A battery box for two AA cells needs a contact plate at the end of each cell where a lead joins: two per box, 40,000 a year. One touches a plus pole. The other carries a soldered coil spring, 5.5 mm outside and 4.5 inside, that presses on a minus pole with about 5 N.

Each plate drops into a slot from above. From the end wall, the slot is 1 mm thick; between its sides it is 14.6 wide, and 15 high from floor to door. Ribs 1.2 mm thick hold the plate's edges and leave a 10.5 mm window. The cell's axis is 7.15 above the floor. The plus pole is 5.1 mm across and stands 1.2 mm proud of the cell's shoulder.

A lead, 1.4 mm over its insulation, is soldered on near the door. Current is 4 mA, or 12 at stall. Assemblers should not have to check which way up the plate goes.

If the cell's shoulder rests on the ribs, its pole ends 1 mm from the end wall. A flat plate 0.8 mm thick would miss it by 0.2. So the plate gets a dimple 1 mm high, which meets the pole while the shoulder is still clear of the ribs.

The same dimple serves the second plate. It is 4.4 mm across at its foot and centres the spring's 4.5 mm bore for soldering. One part does both jobs.

I stamp it from 0.8 mm brass strip and plate it with nickel, which solders well and keeps a clean contact. At 14 x 14.8 mm it drops easily into the slot, and its rounded corners help it in.

The dimple is in the middle, 7.4 mm up, within 0.25 mm of the cell's axis. There is a 1.5 mm solder hole 5.2 mm above it and another below, so one is always near the door.

CAD program (CadQuery, mm):

```python
"""Terminal. Origin in the middle of the face toward the end wall, 7.4 mm above the box's floor; +Z points to the cell."""

import cadquery as cq

CONTACT_T = 0.8
CONTACT_W = 14
CONTACT_H = 14.8
CONTACT_CORNER = 1
DIMPLE_D, DIMPLE_H, SOLDER_D, SOLDER_Y = 2.4, 1, 1.5, 5.2
width = CONTACT_W
dimples = [0]
holes = (-SOLDER_Y, SOLDER_Y)

plate = (
    cq.Workplane("XY")
    .box(width, CONTACT_H, CONTACT_T, centered=(True, True, False))
    .edges("|Z")
    .fillet(CONTACT_CORNER)
    .faces(">Z")
    .workplane(origin=(0, 0, CONTACT_T))
    .pushPoints([(0, y) for y in holes])
    .hole(SOLDER_D)
)

dimple = (
    cq.Workplane("XZ")
    .polyline([(0, 0), (DIMPLE_D / 2 + DIMPLE_H, 0), (DIMPLE_D / 2, DIMPLE_H), (0, DIMPLE_H)])
    .close()
    .revolve(360, (0, 0, 0), (0, 1, 0))
)
for x in dimples:
    plate = plate.union(dimple.translate((x, 0, CONTACT_T)))
    plate = plate.cut(dimple.translate((x, 0, 0)))

result = plate
```
